Two optical leak switches in a wet bench look down at floors that should be dry. One bracket design has to hold either of them.

The switch has an M16 x 1.5 thread, 15 long, under a hexagon 22 across flats. Its tip is 30 below the hexagon's seat and must hang 2 above the floor.

First place: over the acid tray, with the switch's axis 20 from the left wall. The tray falls 1° toward the bulkhead. A drain hose from the acid feed's jacket must drip onto the tray 30 uphill of the switch, measured along the wall. The hose's fitting has a G1/8 thread, 5.5 long, and a hexagon 13 across flats.

Second place: over the flat floor of the valve bay, with the axis 20 from the bulkhead, and no hose.

Walls and bulkhead are polypropylene. Expect dilute hydrofluoric acid, and no load beyond tightening by hand. 24 pieces a year.

One block serves both places because the switch's axis is 20 mm from a long side and also 20 mm from one end. Over the tray the long side is welded to the wall; in the bay the end is welded to the bulkhead.

It is a piece of polypropylene bar, 60 x 40 x 15, sawn to length, drilled and tapped. The plastic resists the acid and welds to either wall.

- **Thickness:** 15 mm takes the switch's whole thread. With the tip 2 above the floor, the block's underside is 17 above it, so a puddle can spread below.
- **Hose port:** a G1/8 thread right through, 30 from the switch. Drips fall uphill and run past the tip. That distance leaves about 10 mm between the corners of the two hexagons, so both can be turned. In the valve bay the port stays empty, which costs less than a second kind of bracket.

The model, in OpenSCAD:

```openscad
// Leak bracket.

$fn = 96;

WALL = 10;
DECK_T = 15;
G_EIGHTH = 9.7;
LEAK_BRACKET = 40;
TELLTALE = 30;

half = LEAK_BRACKET / 2;
eps = 0.01;

module bore(d, z0, z1) {
    translate([0, 0, z0 - eps])
        cylinder(d = d, h = z1 - z0 + 2 * eps);
}

difference() {
    translate([-TELLTALE - WALL, -half, 0])
        cube([TELLTALE + WALL + half, LEAK_BRACKET, DECK_T]);

    bore(16, 0, DECK_T);
    translate([-TELLTALE, 0, 0])
        bore(G_EIGHTH, 0, DECK_T);
}
```
